Each side of a welder's feed carriage slides on two ball bushes in one long bore. A spacer keeps the bushes apart and passes grease to both. Measure from the middle between them.

- The bore is 28 mm. The bushes are 37 mm long, and circlips hold their outer ends 58 mm from the middle.
- A 16 mm shaft runs through and mustn't be touched.
- Grease enters through a 4.5 mm hole in the bore's wall, 15.5 mm to one side of the middle. It must reach the inner end of each bush, which is open.
- The spacer may be put in either way round, and nothing keeps it from turning.
- It carries only the bushes' friction, a few newtons.
- The carriage moves at up to 38 mm/s in dry nitrogen.
- 60 spacers are needed a year.

Between the bushes there is 2 x (58 − 37) = 42 mm, and that is the spacer's length. The load is small, so it is turned from 6061-T6 bar. At 27.9 mm outside it slides into the bore; its own 20 mm bore stays 2 mm off the shaft all round.

The grease hole may meet the spacer at any angle and on either side of the middle. A groove all round the outside, 1.5 mm deep and 36 mm long, answers both cases: it reaches 18 mm from the middle, and the hole's far edge is at 17.75 mm. Lands of 3 mm at the ends keep the spacer centred.

From the groove, a 3 mm hole through both walls leads the grease inward. It then follows the gap round the shaft to the open ends of both bushes. The outer edges have 0.5 mm chamfers.

The model, in CadQuery:

```python
"""Bush spacer."""

import cadquery as cq

SHAFT_D = 16
BUSH_D = 28
BUSH_L = 37
CLIP_SLOT = 1.3
CLIP_EDGE = 2.2
GREASE_GROOVE = 36
SADDLE_L = 123
BUSH_END = SADDLE_L / 2 - CLIP_EDGE - CLIP_SLOT


def turned(*profile):
    """Corners (diameter, z), revolved about z."""
    return (
        cq.Workplane("XZ")
        .polyline([(d / 2, z) for d, z in profile])
        .close()
        .revolve(360, (0, 0, 0), (0, 1, 0))
    )


half, d, bore, groove = BUSH_END - BUSH_L, BUSH_D - 0.1, SHAFT_D + 4, GREASE_GROOVE / 2
spacer = turned(
    (bore, -half), (d - 1, -half), (d, 0.5 - half), (d, -groove), (d - 3, -groove),
    (d - 3, groove), (d, groove), (d, half - 0.5), (d - 1, half), (bore, half),
)
spacer = spacer.cut(cq.Workplane("YZ").circle(3 / 2).extrude(BUSH_D / 2, both=True))

result = spacer
```
